A flat steel cover, 95 x 122 mm with corners rounded by 10, shuts a cable window in a robot's cast arm, and this gasket seals the joint to IP54 between the painted cover and a milled face. The window is up to 62 x 88 mm, its corners rounded by about 15, and four M5 screws pass at (±38, ±51) from its centre, drawing the cover down to 2 mm from the face. Covers come off for service and go back on the same gasket; 1,200 gaskets a year.

Closed-cell foam suits a joint between a thin cover and a milled face: it takes up small errors at low pressure and soaks up no water. Sheet of 3 mm is squeezed to 2, a third of its thickness.

The outline copies the cover, so the gasket can be lined up by its edges. The opening is 62 x 88 mm, so no foam hangs into the window where leads pass. Its corners are rounded by 15, which leaves 13 mm of foam between each screw hole and the opening. Outside the 5.5 mm holes almost 7 mm remain. All of it is one laser cut from sheet.

The part in CadQuery (millimetres):

```python
"""Window gasket."""

import cadquery as cq

CLEAR = {3: 3.4, 4: 4.5, 5: 5.5, 6: 6.6, 8: 9, 10: 11, 12: 13.5, 16: 17.5, 20: 22}


def rounded_box(width, height, radius, thickness):
    return (
        cq.Workplane("XY")
        .box(width, height, thickness, centered=(True, True, False))
        .edges("|Z")
        .fillet(radius)
    )


GASKET_FREE = 3
ARM_WINDOW, WINDOW_COVER = (62, 88), (95, 122)
WINDOW_SCREWS = [(x, y) for x in (-38, 38) for y in (-51, 51)]

opening = rounded_box(*ARM_WINDOW, 15, GASKET_FREE)
screw_holes = (
    cq.Workplane("XY")
    .pushPoints(WINDOW_SCREWS)
    .circle(CLEAR[5] / 2)
    .extrude(GASKET_FREE)
)

result = rounded_box(*WINDOW_COVER, 10, GASKET_FREE).cut(opening).cut(screw_holes)
```
